To open an incubator, the hand swings this handle a quarter turn about a steel spindle that stands out of the door 27 mm from its edge. Heights count from the door's face: the spindle is 10 mm thick up to 14.5; its knurled shank, 9.5 mm thick with a groove at 24 to 27, ends at 47; a fixed bush round it, 20 mm across, rises to 9.5, where a spring draws the handle against it. A notch in the bush takes the lock's cam, which then blocks the handle. A lock cylinder, 12 mm in diameter and 22 long, must sit in the handle 12.5 mm below the spindle, facing forward, with a 2 mm rib against turning, its 11 mm cam turning between 3 and 8 and a sprung catch that needs a ledge at 30. Normal use takes about 2 Nm; misuse is 150 N at 120 mm from the spindle. 2,500 a year, wiped with disinfectant.

Handle, lock housing and spindle joint in one piece call for a moulding: PA6-GF30, injected round the spindle. Knurl and groove then hold it without a screw.

The grip reaches 141 mm below the spindle, so 2 Nm takes about 17 N at 120 mm. It is 32 mm wide at the hub, 26 at the tip, and lies 34 to 50 mm off the door, which leaves room for fingers. It is hollow from behind, with 3 mm walls that cool evenly.

Misuse makes 18 Nm. A boss of 15 to 15.8 mm round the spindle takes it while the lock is open. The lock's bore thins the boss's wall to 1.75 mm on one side, and the wall's middle line encloses 123 mm²: even if all of the 18 Nm twists the boss's root, the shear there is 18,000/(2 × 123 × 1.75) = 42 MPa. Moist PA6-GF30 bears about 60.

With the lock shut, the cam takes the 18 Nm instead. It presses on the sleeve's bore about 10 mm from the spindle, with 18,000/10 = 1,800 N; over a patch of some 5 × 5 mm that is 72 MPa, against about 110 for the moist material. The ribs behind it are only 2 mm thick, so a locked handle from the first mouldings must be pulled with 150 N at 120 mm before the part is released.

A neck runs from the grip to 1 mm off the door and hides bush and cam. Inside it a ribbed sleeve seats the lock, with a slot against turning and a ledge at 30 mm for the catch.

The model, in OpenSCAD:

```openscad
// Lever.

$fn = 96;
eps = 0.01;

LEVER_L = 141;
HUB_D = 32;
TIP_W = 26;
LOCK_DROP = 12.5;
NECK_H = 34;
LEVER_H = 50;
BLOCK = 6;
WALL = 3;
SPINDLE_D = 10;
JOURNAL_L = 33;
SHANK_D = 9.5;
SPINDLE_GROOVE = [8, 3, 24];  // diameter, width, z
BUSH_D = 20;
BUSH_H = 9.5;
LOCK_D = 12;
LOCK_L = 22;
LOCK_SEAT = 8;
LOCK_RIB = 3;
CAM_ROOM = 11.8;
RETAINER_Z = LEVER_H - LOCK_L + 2;
CRANK_Z = -12.7;

// A round piece from its [diameter, z] outline.
module turned(profile) {
    rotate_extrude()
        polygon([for (p = profile) [p[0] / 2, p[1]]]);
}

// The lever seen from the front: a round hub, then a taper to a round tip.
module grip_outline(inset) {
    r = HUB_D / 2 - inset;
    tip = TIP_W / 2 - inset;
    tip_y = inset - LEVER_L;
    tip_r = tip - 2;
    shoulder_r = 300 - inset;
    lean = atan((r - tip) / (-LOCK_DROP - tip_y));
    shoulder_y = -LOCK_DROP + shoulder_r * tan(lean / 2);
    shoulder = [for (i = [0:8]) let (a = lean * i / 8)
        [r - shoulder_r * (1 - cos(a)), shoulder_y - shoulder_r * sin(a)]];

    hull() {
        circle(r = r);
        polygon(concat(
            shoulder,
            [for (i = [8:-1:0]) [-shoulder[i][0], shoulder[i][1]]]
        ));
        for (side = [-1, 1])
            translate([side * (tip + tip_r * tan(lean) - tip_r / cos(lean)), tip_y + tip_r])
                circle(r = tip_r);
    }
}

// The lever's grip from the neck up to top, drafted and rounded.
module grip(inset, top, edge_r) {
    draft = 2;
    steps = 24;
    edge_z = top - edge_r;
    edge_in = (edge_z - NECK_H) * tan(draft) + edge_r / cos(draft);

    hull() {
        translate([0, 0, NECK_H])
            linear_extrude(eps)
                grip_outline(inset);
        for (i = [0:steps]) {
            a = draft + (90 - draft) * i / steps;
            translate([0, 0, edge_z + edge_r * sin(a) - eps])
                linear_extrude(eps)
                    offset(delta = edge_r * cos(a) - edge_in)
                        grip_outline(inset);
        }
    }
}

// The lever's neck, round the spindle and the lock.
module neck(inset, z0, z1, draft) {
    h = abs(z1 - z0);
    r = HUB_D / 2 - inset;
    r_end = r - h * tan(draft);

    hull()
        for (y = [0, -LOCK_DROP])
            translate([0, y, min(z0, z1)])
                cylinder(h = h, r1 = z1 > z0 ? r : r_end, r2 = z1 > z0 ? r_end : r);
}

// A seat for the lock cylinder, a slot for its rib, and a drafted clearance behind.
module lock_hole() {
    seat = LEVER_H - LOCK_SEAT;

    translate([0, -LOCK_DROP, 0]) {
        turned([
            [0, RETAINER_Z - eps],
            [LOCK_D - 0.55, RETAINER_Z - eps],
            [LOCK_D - 0.3, seat],
            [LOCK_D, seat],
            [LOCK_D, LEVER_H + eps],
            [0, LEVER_H + eps]
        ]);
        translate([-2.1 / 2, -LOCK_D / 2 - 1.7 / 2, LEVER_H - LOCK_RIB])
            cube([2.1, 1.7, LOCK_RIB + eps]);
    }
}

// The bore that backs the lock's cam, a groove that ends in the retainer's ledge, and room for the bush.
module cam_room() {
    groove = LOCK_D / 2 + 0.9;
    groove_w = 4;
    r = CAM_ROOM / 2;
    draft = 0.52;
    shrink = RETAINER_Z * tan(draft);
    corner_y = -sqrt(r * r - groove_w * groove_w / 4);

    translate([0, -LOCK_DROP, 0]) {
        cylinder(h = RETAINER_Z, r1 = r, r2 = r - shrink);

        hull() {
            translate([-groove_w / 2, -groove, 0])
                cube([groove_w, groove, eps]);
            translate([-groove_w / 2 + shrink, -groove + shrink, RETAINER_Z - eps])
                cube([groove_w - 2 * shrink, groove - 2 * shrink, eps]);
        }

        // Rounded corners where the groove meets the bore
        difference() {
            linear_extrude(RETAINER_Z)
                polygon([[0, 0], [-groove_w / 2, corner_y], [groove_w / 2, corner_y]]);
            for (side = [-1, 1])
                translate([side * groove_w / 2, corner_y, 0])
                    cylinder(h = RETAINER_Z + eps, r1 = 0, r2 = (RETAINER_Z + eps) * tan(draft));
        }
    }

    turned([[0, 0], [BUSH_D + 1, 0], [BUSH_D + 0.8, BUSH_H], [0, BUSH_H]]);
}

SPINDLE_ENDS = [CRANK_Z - BLOCK + 0.2, LEVER_H - WALL];

module spindle_blank() {
    low = SPINDLE_ENDS[0];
    high = SPINDLE_ENDS[1];
    d = SPINDLE_D - 0.06;
    groove_d = SPINDLE_GROOVE[0];
    groove_w = SPINDLE_GROOVE[1];
    groove_z = SPINDLE_GROOVE[2];

    turned([
        [0, low],
        [d, low], [d, low + JOURNAL_L],
        [SHANK_D, low + JOURNAL_L], [SHANK_D, groove_z],
        [groove_d, groove_z], [groove_d, groove_z + groove_w],
        [SHANK_D, groove_z + groove_w], [SHANK_D, high],
        [0, high]
    ]);
}

under = LEVER_H - WALL;

// Hollow from behind, with a boss for the spindle and a ribbed sleeve for the lock
module channel() {
    difference() {
        union() {
            grip(WALL, under, 1.5);
            translate([0, 0, NECK_H - eps])
                linear_extrude(2 * eps)
                    grip_outline(WALL);
        }
        neck(0.2, NECK_H - 2 * eps, under + eps, -1);
    }
}

module boss() {
    turned([[0, BUSH_H], [15, BUSH_H], [15.8, under + eps], [0, under + eps]]);
}

module sleeve() {
    h = under - 1 + eps;
    r = LOCK_D / 2 + 2.4;

    translate([0, -LOCK_DROP, 1])
        cylinder(h = h, r1 = r, r2 = r + h * tan(0.6));
}

module ribs() {
    h = under - 1 + eps;

    translate([0, -LOCK_DROP, 1])
        for (a = [180, 270, 360])
            rotate([0, 0, a])
                translate([HUB_D / 4 + 2, 0, 0])
                    hull() {
                        linear_extrude(eps)
                            square([8, 2], center = true);
                        translate([0, 0, h - eps])
                            linear_extrude(eps)
                                offset(r = h * tan(0.6))
                                    square([8, 2], center = true);
                    }
}

difference() {
    union() {
        difference() {
            union() {
                difference() {
                    grip(0, LEVER_H, 4);
                    channel();
                }
                neck(0.2, NECK_H + eps, 1, 0.6);
            }
            neck(WALL, 1 - eps, under, 0.8);
        }
        boss();
        sleeve();
        ribs();
    }
    lock_hole();
    cam_room();
    spindle_blank();
}
```
